To let a pilot into an exoskeleton, the shin cuff swings open by 90° on an upright hinge in front of the shank; this arm carries the cuff. Measured from the hinge axis at mid-height, the fixed knuckle is 40 across and 49 high, with 10 mm pins standing 7 proud above and below; they are pressed in through the arm's ears once it is in place. A 5 mm stop pin stands 3.8 proud of its top, 16 from the axis and 45° behind the outboard direction. A 10 mm ball lock pin slides through the knuckle at mid-height and reaches 50 inboard; its balls spring out near the tip. The cuff's outer face is a cylinder of 61.5 radius, centred 102 inboard and 57 behind, with M4 screws 98 inboard and 20 above and below. When the pilot rises, the shin presses it forward with about 500 N. The other leg is the mirror image, with its stop pin also on top. Four arms a year.

The arm is the same above and below mid-height, so turning it over serves the other leg. Two ears, 7 thick, straddle the knuckle with 0.1 of play each and turn on the proud pins.

At 500 N and 102 mm the hinge sees 51 N m. The lock pin takes it in a 10.1 bore about 21 long, whose middle is 31 from the axis: 1.65 kN. A window behind the bore gives the balls room to spring out.

Each ear is stepped inside, and the one straight shoulder meets the stop pin both shut and open, because the pin stands at 45°. The seat follows the cuff's cylinder, so the shin's push goes into the arm and not into the M4 screws.

It is milled from 7075. Pockets in the front save mass where the section is deep, and the inboard end stops in a land so that it doesn't thin to a sharp edge. Tumbling breaks the edges that hands and trousers touch.

The part in build123d (millimetres):

```python
"""Cuff arm."""

import math
from typing import NamedTuple
from build123d import *

SLIP = 0.05
LEAD_IN = 0.5
PITCH = {3: 0.5, 4: 0.7, 5: 0.8, 6: 1}
DRILL_POINT = 140
HALF = 35
KNUCKLE_R = 20
KNUCKLE_H = 49
EAR_T = 7
EAR_GAP = 0.1
HINGE_D = 10
SHIN_OPEN = 90
STOP_PIN_R, STOP_PIN_D, STOP_PIN_L, STOP_PIN_GRIP = 16, 5, 12, 8.2
LOCK_D = 10
SHIN_C = (-102, 57)
SHIN_R = 58
SHIN_TURN = 112
SHIN_FLAT = 17
SHIN_SADDLE = 3.5
SHELL_SCREWS = [(-98, s * 20) for s in (-1, 1)]
X, Y, Z = Vector(1, 0, 0), Vector(0, 1, 0), Vector(0, 0, 1)
CUT, KEEP = Mode.SUBTRACT, Mode.INTERSECT


def polar(r, angle, centre=(0, 0)):
    return centre[0] + r * math.cos(math.radians(angle)), centre[1] + r * math.sin(math.radians(angle))


def turn_at(before, corner, after):
    """Headings into and out of a corner, and its turn in radians (left is positive)."""
    a, b = (Vector(*corner[:2]) - Vector(*before[:2])).normalized(), (Vector(*after[:2]) - Vector(*corner[:2])).normalized()
    return a, b, math.atan2(a.cross(b).Z, a.dot(b))


def outline(corners):
    """A face from corners (a, b) or (a, b, radius)."""
    arcs = []
    for k, corner in enumerate(corners):
        p, (a, b, turn) = Vector(*corner[:2]), turn_at(corners[k - 1], corner, corners[(k + 1) % len(corners)])
        r = corner[2] if len(corner) > 2 else 0
        run = r * math.tan(abs(turn) / 2)
        arcs.append((p - a * run, p + (b - a).normalized() * r * (1 / math.cos(turn / 2) - 1), p + b * run) if run > 1e-6 else (p,))
    edges = []
    for arc, following in zip(arcs, arcs[1:] + arcs[:1]):
        if len(arc) == 3:
            edges.append(Edge.make_three_point_arc(*arc))
        if (following[0] - arc[-1]).length > 1e-6:
            edges.append(Edge.make_line(arc[-1], following[0]))
    face = Face(Wire(edges))
    return face if face.normal_at().Z > 0 else -face


def beside(path, d, closed=False):
    """The corners of a path, moved d to its left."""
    moved = []
    for k, corner in enumerate(path):
        if closed or 0 < k < len(path) - 1:
            a, b, turn = turn_at(path[k - 1], corner, path[(k + 1) % len(path)])
        else:
            p, q = path[:2] if k == 0 else path[-2:]
            a = b = (Vector(*q[:2]) - Vector(*p[:2])).normalized()
            turn = 0
        p = Vector(*corner[:2]) + Z.cross(a + b).normalized() * d / math.cos(turn / 2)
        moved.append((p.X, p.Y, max(corner[2] - math.copysign(1, turn) * d, 0) if len(corner) > 2 else 0))
    return moved


def ribbon(path, left, right):
    """The strip between two offsets of a path."""
    return outline(beside(path, left) + beside(path, right)[::-1])


def rectangle(a0, a1, b0, b1, r=0):
    return outline([(a0, b0, r), (a1, b0, r), (a1, b1, r), (a0, b1, r)])


def disc(d, at=(0, 0)):
    return Face(Wire.make_circle(d / 2)).moved(Pos(*at))


def _extrude(sketches, plane, way, start, end, mode, frame):
    sketches = sketches if isinstance(sketches, list) else [sketches]
    faces = [face.moved(frame * Pos(way * min(start, end)) * plane.location) for sketch in sketches for face in sketch.faces()]
    return extrude(faces, abs(end - start), dir=heading(frame, way), mode=mode)


def along_y(sketch, start, end, mode=Mode.ADD, frame=Location()):
    """Extrudes a sketch drawn in (x, z)."""
    return _extrude(sketch, Plane.XZ, Y, start, end, mode, frame)


def along_z(sketch, start, end, mode=Mode.ADD, frame=Location()):
    """Extrudes a sketch drawn in (x, y)."""
    return _extrude(sketch, Plane.XY, Z, start, end, mode, frame)


def point(frame, *at):
    return (frame * Pos(*at)).position


def heading(frame, way):
    return point(frame, way) - frame.position


class Drilled(NamedTuple):
    """A hole from its mouth: drill, tap, ream, bore or mill (flat-bottomed)."""

    kind: str
    at: Vector
    way: Vector
    d: float
    depth: float
    mouth: float = 0
    pitch: float = 0

    def profile(self):
        r, cone = self.d / 2, 1 / math.tan(math.radians(DRILL_POINT / 2))
        start = [(0, 0), (self.mouth / 2, 0), (r, self.mouth / 2 - r)] if self.mouth else [(0, 0), (r, 0)]
        if self.kind in ("bore", "mill"):
            return [*start, (r, self.depth), (0, self.depth)]
        core = [(self.drill / 2, self.depth), (self.drill / 2, self.drilled)] if self.kind != "drill" else []
        return [*start, (r, self.depth), *core, (0, self.drilled + self.drill / 2 * cone)]

    @property
    def drill(self):
        return round(self.d - 0.2, 1) if self.kind == "ream" else self.d - self.pitch

    @property
    def drilled(self):
        return self.depth + {"tap": 2.5 * self.pitch, "ream": 1}.get(self.kind, 0)

    def moved(self, frame):
        return self._replace(at=point(frame, self.at), way=heading(frame, self.way))

    def flipped(self):
        return self._replace(at=Vector(-self.at.X, self.at.Y, self.at.Z), way=Vector(-self.way.X, self.way.Y, self.way.Z))


def holes(kind, points, way, d, depth, mouth=0, pitch=0):
    return [Drilled(kind, Vector(p), way, d, depth, mouth, pitch) for p in points]


def tapped(points, way, d, depth, pitch=0):
    return holes("tap", points, way, d, depth, pitch=pitch or PITCH[d])


def drill(table):
    """Cuts a table of holes into the piece being built."""
    add([Solid.revolve(Face(Wire.make_polygon([(r, 0, h) for r, h in hole.profile()])), 360, Axis.Z).moved(Plane(hole.at, z_dir=hole.way).location) for hole in table], mode=CUT)


STOP_PIN_AT = polar(STOP_PIN_R, SHIN_OPEN / 2)


def shin_path(short=0):
    run = SHIN_R * math.tan(math.radians(SHIN_TURN / 2))
    corner = (SHIN_C[0], SHIN_C[1] - math.hypot(SHIN_R, run))
    return [polar(run + SHIN_FLAT - short, 180 - SHIN_TURN / 2, corner), (*corner, SHIN_R), polar(run + SHIN_FLAT - short, SHIN_TURN / 2, corner)]


EAR_R, EAR_TOP, CLEVIS_X = KNUCKLE_R + 2, KNUCKLE_H / 2 + EAR_GAP + EAR_T, -KNUCKLE_R - 0.5
CUFF_ARM_TIP = [(-52, 24, 10), (-122, 24, 20), (-150, 3, 2), (-150, -3, 2), (-122, -24, 20), (-52, -24, 10)]
CUFF_ARM_NOSE = -142  # it ends in a land, where it would run out to an edge on the cuff
CUFF_ARM_POCKETS = {-8: [(-58, -16, 3.5), (-58, 16, 3.5), (-116, 16, 8), (-128, 0, 4), (-116, -16, 8)], -16: [(-47, -21, 3.5), (-27, -21, 3.5), (-27, 21, 3.5), (-47, 21, 3.5)]}  # floor: outline
STOP_SHOULDER, STOP_REBATE = STOP_PIN_AT[0] - STOP_PIN_D / 2 - SLIP, STOP_PIN_L - STOP_PIN_GRIP + 0.2  # the pin meets this one shoulder both shut and open
BALL_ROOM = (-54, -42, 8)
CUFF_ARM_HOLES = [
    *[hole for s in (-1, 1) for hole in holes("drill", [(0, 0, s * EAR_TOP)], Z * -s, HINGE_D + 0.1, EAR_T + 0.5)],
    *holes("drill", [(CLEVIS_X, 0, 0)], -X, LOCK_D + 0.1, CLEVIS_X - BALL_ROOM[1] + 0.5, LOCK_D + 2 * LEAD_IN),
    *tapped([(x, SHIN_C[1] - SHIN_R - SHIN_SADDLE + 0.5, z) for x, z in SHELL_SCREWS], -Y, 4, 11),
]

plan = disc(2 * EAR_R) + outline([(0, -EAR_R), (-38, -EAR_R), (-48, -18, 8), (-126, -20, 12), (-155, 30), (-58, 30), (-42, 13, 8), (-14, 13), (0, 0)])
plan = plan.fillet_2d(6.5, [v for v in plan.vertices() if abs(v.Y - 13) < 1e-3 and abs(math.hypot(v.X, v.Y) - EAR_R) < 1e-3])
with BuildPart() as arm:
    along_z((plan & rectangle(CUFF_ARM_NOSE, HALF, -HALF, HALF)) - ribbon(shin_path(), 40, -SHIN_SADDLE), -EAR_TOP, EAR_TOP)
    along_y(outline([(EAR_R, -EAR_TOP), (EAR_R, EAR_TOP), (-36, EAR_TOP, 10), *CUFF_ARM_TIP, (-36, -EAR_TOP, 10)]), -HALF, HALF, KEEP)
    for floor, pocket in CUFF_ARM_POCKETS.items():
        along_y(outline(pocket), -HALF, floor, CUT)
    along_y(rectangle(*BALL_ROOM[:2], -BALL_ROOM[2], BALL_ROOM[2], 4.5), -BALL_ROOM[2], HALF, CUT)
    along_z(rectangle(CLEVIS_X, HALF, -HALF, HALF), EAR_T - EAR_TOP, EAR_TOP - EAR_T, CUT)
    along_z(rectangle(STOP_SHOULDER, HALF, -HALF, HALF), -KNUCKLE_H / 2 - STOP_REBATE, KNUCKLE_H / 2 + STOP_REBATE, CUT)
    drill(CUFF_ARM_HOLES)

result = arm.part
```
